Oil must rise through the middle of a high-voltage coil to cool it. This part keeps that passage open while the coil is wound and in service.

- The inner half of the coil is a rounded rectangle, 366 x 572 mm outside, with 143 mm corners. The outer half starts at 376 x 582 mm with 148 mm corners. The passage between them is 5 mm wide and 600 mm high.
- The outer half is wound directly on this part, so it needs a closed surface to lie on.
- At the middle of one short side the conductor crosses from the inner half to the outer, anywhere in a strip 40 mm wide, from 20 to 580 mm up.
- In a short circuit the inner half presses outward with up to 2 MPa.
- Mineral oil at about 100 °C; insulating throughout.
- Yearly need: 600.

Oil wants open channels and the next layer of wire wants a surface. I glue upright pressboard sticks on a sheet of kraft paper and wind this mat in with the coil, sticks inward.

The paper is 0.5 mm thick and the sticks 4.5 mm, which fills the 5 mm passage. Each stick is 6 mm wide and runs the full 600 mm, so every channel is open at top and bottom.

The long flats bend most in a fault, so they get seven sticks each at 38 mm pitch. There 2 MPa over 38 mm falls on 6 mm of stick, about 13 MPa, which pressboard stands. The round corners hold themselves by tension in a fault, but the winding of the outer half needs close support there. With three sticks in each, 30° apart, wire pulled straight from one to the next would cut the corner by up to 4.3 mm, which leaves only 0.2 mm of the 4.5 mm channel. So each corner has six sticks, 15° apart from 7.5° to 82.5°; the wire then cuts in by 0.9 mm at most, and 3.6 mm stays open.

On the short sides two sticks stand 40 mm apart. At the crossing the paper between them is cut away from 20 to 580 mm, so the conductor passes freely and the mat stays in one piece at both ends.

CAD program (CadQuery, mm):

```python
"""HV duct mat."""

from math import atan2, degrees
import cadquery as cq

LEG_PITCH = 445
COIL_H, COIL_FLAT_X, COIL_FLAT_Y = 600, 80, 286  # the coils are rectangles with round corners
COIL_MARGIN = 20
HV_DUCT = (143, 148)
CROSSOVER = 40
MAT_PAPER, MAT_STICK, MAT_PITCH = 0.5, 6, 38
MAT_ANGLES = (7.5, 22.5, 37.5, 52.5, 67.5, 82.5)  # close enough that tight wire doesn't cut the corner and shut the duct


def corners(width, height):
    return [(x, y) for x in (-width / 2, width / 2) for y in (-height / 2, height / 2)]


def coil(radii, height):
    """A layer round a leg, between two corner radii."""
    inner, outer = [
        cq.Workplane("XY").rect(COIL_FLAT_X, COIL_FLAT_Y).offset2D(radius).extrude(height)
        for radius in radii
    ]
    return outer.cut(inner)


duct = HV_DUCT

paper = coil((duct[1] - MAT_PAPER, duct[1]), COIL_H)

# sticks that fan out round the corners
fan = [
    cq.Location((x, y, 0), (0, 0, 1), degrees(atan2(y, x)) // 90 * 90 + angle)
    * cq.Location((duct[1], 0, 0))
    for x, y in corners(COIL_FLAT_X, COIL_FLAT_Y)
    for angle in MAT_ANGLES
]

sticks = (
    cq.Workplane("XY")
    .rarray(LEG_PITCH, MAT_PITCH, 1, COIL_FLAT_Y // MAT_PITCH)
    .rect(LEG_PITCH, MAT_STICK)
    .extrude(COIL_H)
    .union(
        cq.Workplane("XY")
        .rarray(CROSSOVER + MAT_STICK, LEG_PITCH, 2, 1)
        .rect(MAT_STICK, 2 * LEG_PITCH)
        .extrude(COIL_H)
    )
    .union(cq.Workplane("XY").pushPoints(fan).rect(duct[1], MAT_STICK).extrude(COIL_H))
)

# opening for the crossover
opening = (
    cq.Workplane("XY")
    .box(CROSSOVER, LEG_PITCH, COIL_H - 2 * COIL_MARGIN, centered=(True, False, False))
    .translate((0, 0, COIL_MARGIN))
)

result = sticks.intersect(coil(duct, COIL_H)).union(paper).cut(opening)
```
